- Lies across the outlet of a pole's arc chute in a 660 V breaker. Hot gas must pass, but the arc must not strike again behind the steel plates.
- Number: 18,000 a year, three per breaker.
- Datum: the chute's centre plane and the rear edge of its side walls; depths run forward.
- Side walls: 2.5 mm thick, 73 mm deep, inner faces 50.6 mm apart. Each has two slots for the grid, 7.2 mm long and 1.7 mm high, centred at depths 22 and 58 mm. The walls are pushed on from both sides.
- Steel plates: ten, upright and parallel to the rear edge, between depths 16 and 67.5 mm at 5.5 mm pitch. They end 4 mm below the grid.
- The live line bar's front face lies at depth 8 mm.
- Load: a burst of arc gas, up to 35 kA at 400 V.

I need a sheet that insulates above the steel plates and still lets the gas through. Vulcanised fibre does not melt in the arc, and it punches cleanly, so the grid is a flat blank 1.5 mm thick.

Nine slots, 2.5 mm wide and 48 mm long, run across the stack of plates. Each slot therefore opens into all nine gaps between them. Slots parallel to the plates could end up above the steel and let little gas out. Together they open about 1,070 mm², a little over a third of the sheet.

The webs between the slots are also 2.5 mm wide, more than the sheet's thickness, so they survive punching. A margin of 5 mm closes both ends.

The sheet covers depths 11 to 69 mm, beyond the plates at both ends, and stays 3 mm from the line bar. Two tabs on each side, 7 mm wide, sit in the wall slots and end flush with the walls.

The model, in FreeCAD:

```python
"""Flame grid. It insulates, so that the arc cannot strike again behind the plates.

x = 0 is the chute's centre plane, and z = 0 the grid's underside, toward the plates.
y runs to the rear: the side walls' rear edge lies at y = 124, so a depth is 124 - y.
"""

import FreeCAD as App
import Part
from FreeCAD import Vector

CHUTE_HALF = 25.3
CHUTE_WALL = 2.5
TAB = 7
GRID_T = 1.5
GRID_Y = (55, 113)
GRID_TABS = (66, 102)
GRID_SLOTS, GRID_SLOT, GRID_PITCH = 9, 2.5, 5

WALL_OUT = CHUTE_HALF + CHUTE_WALL
GRID_SLOT_L = GRID_Y[1] - GRID_Y[0] - 10


def rounded_plate(half, y0, y1, radius):
    """A plate across the chute, from y0 to y1, with rounded corners."""
    plate = Part.makeBox(2 * half, y1 - y0, GRID_T, Vector(-half, y0, 0))
    corners = [e for e in plate.Edges if abs(e.CenterOfMass.z - GRID_T / 2) < 1e-4]
    return plate.makeFillet(radius, corners)


def slot(x, y):
    """A slot along y, centred on (x, y)."""
    r = GRID_SLOT / 2
    h = GRID_SLOT_L / 2 - r
    a, b = Vector(x + r, y - h, 0), Vector(x + r, y + h, 0)
    c, d = Vector(x - r, y + h, 0), Vector(x - r, y - h, 0)
    wire = Part.Wire([
        Part.makeLine(a, b),
        Part.Arc(b, Vector(x, y + h + r, 0), c).toShape(),
        Part.makeLine(c, d),
        Part.Arc(d, Vector(x, y - h - r, 0), a).toShape(),
    ])
    return Part.Face(wire).extrude(Vector(0, 0, GRID_T))


grid = rounded_plate(CHUTE_HALF, GRID_Y[0], GRID_Y[1], 1)
# each bar across the grid makes a tab on both sides
tabs = [rounded_plate(WALL_OUT, p - TAB / 2, p + TAB / 2, 0.5) for p in GRID_TABS]
grid = grid.multiFuse(tabs).removeSplitter()

for i in range(GRID_SLOTS):
    grid = grid.cut(slot((i - (GRID_SLOTS - 1) / 2) * GRID_PITCH, sum(GRID_Y) / 2))

result = grid
Part.show(result)
```
